A wheeled factory machine stands on a folded steel deck, 2.5 mm thick. Each corner needs a solid seat for a swivel caster.

- The deck's underside is 167.5 mm above the floor, the caster's top face 107.5 mm.
- The caster has an M12 stem, 20 mm long, above a hexagon 21 mm across flats. Its wheel trails 26 mm behind the stem's axis.
- The stem's axis lies 23 mm from both outer faces of the deck's corner. The skirts there are 2.5 mm thick and end 120 mm above the floor, with an inside fold radius of 2.5 mm.
- Load: 850 N down, and 420 N sideways at the floor when a braked wheel is pushed.
- The seat is permanent and is painted with the deck.
- 240 a year.

The seat must fill the 60 mm between deck and caster and carry the sideways push up to the deck. A length of 40 mm square steel bar does this with one saw cut, a chamfer round its top and one tapped hole, and it welds straight to the deck.

At the deck the push and the wheel's trail bend it with 420 N × 167.5 mm + 850 N × 26 mm = 92 N·m. Inside the chamfer the bar is 34 mm wide and its section modulus is 34³/6 = 6,551 mm³, so the stress is only 14 MPa. The width is set by the skirts instead: 40 mm gives the caster's hexagon a full seat and leaves 0.5 mm to each skirt, which a weld bridges. A 36 mm bar would leave 2.5 mm, to be filled with packing strips. The 3 mm chamfer clears the fold's inside radius; it runs all round, so that one block fits every corner.

The weak place is the joint, not the bar. At the deck the skirts leave only the block's two inner sides open to the torch, and beside the weld a 40 mm strip of the deck's mild steel sheet yields at 235 MPa × 40 × 2.5²/6 = 10 N·m, far under 92. So the block is also welded to the lower edges of both skirts, with a 2.5 mm fillet along its full 40 mm. Those welds lie 47.5 mm below the deck's underside and take 92 N·m / 47.5 mm = 1.9 kN, which the skirt that lies along the push carries in its own plane. On a throat of 1.8 mm × 40 mm = 72 mm² that is under 30 MPa.

The M12 thread is 24 mm deep, so the 20 mm stem seats before it bottoms. The hole is blind, and the metal above it stays solid for the weld.

CAD program (build123d, mm):

```python
"""Caster block. z = 0 is its lower face, on the caster's top, 107.5 above the floor; the stem's axis is the z axis."""

from build123d import *

CUT = Mode.SUBTRACT


def about(size, middle=0):
    return middle - size / 2, middle + size / 2


PITCH = {3: 0.5, 4: 0.7, 5: 0.8, 6: 1, 8: 1.25, 10: 1.25, 12: 1.75}  # coarse threads, but M10 is a fine one
DECK_Z = 170
DECK_T = 2.5
CASTER_H = 107.5
CASTER_STEM = 12
CASTER_BLOCK = 40  # 0.5 from each skirt, for the welds at their lower edges
CASTER_BLOCK_CORNER = 3  # clears the inside radius of the deck's folds
HANGING = (Align.CENTER, Align.CENTER, Align.MAX)


def block(x, y, z, mode=Mode.ADD):
    with Locations((min(x), min(y), min(z))):
        Box(abs(x[1] - x[0]), abs(y[1] - y[0]), abs(z[1] - z[0]), align=Align.MIN, mode=mode)


def holes(places, d, depth, above=0):
    with Locations(*[place * Pos(0, 0, above) for place in places]):
        Cylinder(d / 2, depth + above, align=HANGING, mode=CUT)


def blind_holes(places, d, depth):
    """Drilled holes with the drill's point below them."""
    holes(places, d, depth)
    with Locations(*[place * Pos(0, 0, -depth) for place in places]):
        Cone(0, d / 2, 0.3 * d, align=HANGING, mode=CUT)


def blind_thread(places, d, depth, above=0):
    """Tapped holes with the drill's run-out below them."""
    holes(places, d, depth, above)
    blind_holes(places, d - PITCH[d], depth + 2 * PITCH[d])


with BuildPart() as part:
    block(about(CASTER_BLOCK), about(CASTER_BLOCK), (0, DECK_Z - DECK_T - CASTER_H))
    chamfer(part.edges().group_by(Axis.Z)[-1], CASTER_BLOCK_CORNER)
    blind_thread([Rot(180, 0, 0)], CASTER_STEM, 24)

result = part.part
```
